A small rover's frame needs a member along the top of each long side, between two aluminium corner posts. It carries the instrument deck's shelf and the roots of two suspension dampers.

Positions are from the middle of the gap and from the frame's top face.
- The posts are 30 mm square, with 320 mm between their faces. The outer and top faces lie flush with them.
- The shelf lies on top, held by vertical M5 bolts at ±132 mm, 10 mm in from the outer face.
- The dampers' block lies on the outer face, held by M8 bolts at ±31 mm, 24 mm down.
- A thin panel is riveted to the inner face with 4 mm blind rivets at ±110 mm, 26 mm down.
- Net damper force is up to 1.5 kN lengthwise, 32 mm outside the outer face.
- Bolts must stay tight on rough ground.
- Six are needed a year.

The member is welded in, and bolted through in two directions. I saw it from 20 × 40 × 2 mm box in 6063-T6, 320 mm long, with the tall side upright. Six a year need no more than a saw and a drill.

The offset damper force makes a moment of 1.5 kN × 42 mm = 63 N m. The posts react it with 63 / 0.32 = 197 N, so 25 N m reaches the section at a damper bolt. That is roughly 25 MPa there, with the holes taken out.

A tight bolt would crush thin walls, so every bolt gets a sleeve. The top wall is drilled 8.2 mm for an 8 mm sleeve and the bottom wall 5.5 mm, so the sleeve stands on the bottom wall. The damper holes follow the same rule: 12.2 mm outside, 8.2 mm inside. Rivet holes of 4.1 mm pierce the inner wall alone. The pattern is symmetrical about the middle, so one beam serves either side.

The model, in FreeCAD:

```python
"""Upper side beam.

The origin is the beam's middle, 20 mm below the frame's top face and 10 mm in from the outer face. Heights such as FRAME_TOP count from the ground.
"""

import FreeCAD as App
import Part
from FreeCAD import Vector

CLEAR = {3: 3.4, 4: 4.5, 5: 5.5, 6: 6.6, 8: 9}  # clearance holes, ISO 273 medium
SHOCK_ROOT = (31, 434)
SHOCK_HOLE = 8.2
FRAME_X = 190
FLOOR_Z = 278
FLOOR_T = 6
FRAME_TOP = 458
POST, BEAM_W, BEAM_H, BOX_WALL = 30, 20, 40, 2
PANEL_RIVET_Z = (304, 432)
END_RIVETS, SIDE_RIVETS, PANEL_RIVET_HOLE = (-280, -110, 110, 280), (-110, 110), 4.1
SHELF_BOLT_X = 132
SHELF_BOLT_Y = 306
SHELF_SLEEVE, BEAM_SLEEVE = (8, 6, BEAM_H - BOX_WALL), (12, 8.2, BEAM_W - BOX_WALL)  # keep bolts from crushing the box sections
SLEEVE_PLAY = 0.2
X, Y = Vector(1, 0, 0), Vector(0, 1, 0)
SIDES = (-1, 1)

SHOCK_BOLTS = [(side * SHOCK_ROOT[0], 0) for side in SIDES]
FLOOR_TOP = FLOOR_Z + FLOOR_T
BEAM_Z = (FLOOR_TOP + BEAM_H / 2, FRAME_TOP - BEAM_H / 2)
SIDE_BEAM_L = 2 * (FRAME_X - POST)
POST_VENT = 4


def rivet_holes(places, level):
    return [(Vector(-BEAM_W / 2, PANEL_RIVET_Z[level] - BEAM_Z[level], along), X, PANEL_RIVET_HOLE, 2 * BOX_WALL) for along in places]


def shelf_holes(along):
    return [(Vector(0, BEAM_H / 2, side * along), -Y, d, depth) for d, depth in ((CLEAR[5], BEAM_H), (SHELF_SLEEVE[0] + SLEEVE_PLAY, 2 * BOX_WALL)) for side in SIDES]


def damper_holes():
    return [(Vector(BEAM_W / 2, SHOCK_ROOT[1] - BEAM_Z[1], x), -X, d, depth) for d, depth in ((SHOCK_HOLE, BEAM_W), (BEAM_SLEEVE[0] + SLEEVE_PLAY, 2 * BOX_WALL)) for x, _ in SHOCK_BOLTS]


BEAM_HOLES = {  # start, direction, diameter, depth; a beam lies along z with y up and its inner wall at -x
    "Lower end beam": rivet_holes(END_RIVETS, 0),
    "Upper end beam": rivet_holes(END_RIVETS, 1) + shelf_holes(SHELF_BOLT_Y),
    "Lower side beam": rivet_holes(SIDE_RIVETS, 0) + [(Vector(BEAM_W / 2, BEAM_H / 4, 0), -X, POST_VENT, 2 * BOX_WALL)],
    "Upper side beam": rivet_holes(SIDE_RIVETS, 1) + shelf_holes(SHELF_BOLT_X) + damper_holes(),
}


def box_tube(w, h, wall, length):
    outer = Part.makeBox(w, h, length, Vector(-w / 2, -h / 2, -length / 2))
    inner = Part.makeBox(w - 2 * wall, h - 2 * wall, length, Vector(wall - w / 2, wall - h / 2, -length / 2))
    return outer.cut(inner)


name = "Upper side beam"
length = SIDE_BEAM_L

tube = box_tube(BEAM_W, BEAM_H, BOX_WALL, length)
for start, way, d, depth in BEAM_HOLES[name]:
    tube = tube.cut(Part.makeCylinder(d / 2, depth, start, way))

result = tube.removeSplitter()
Part.show(result)
```
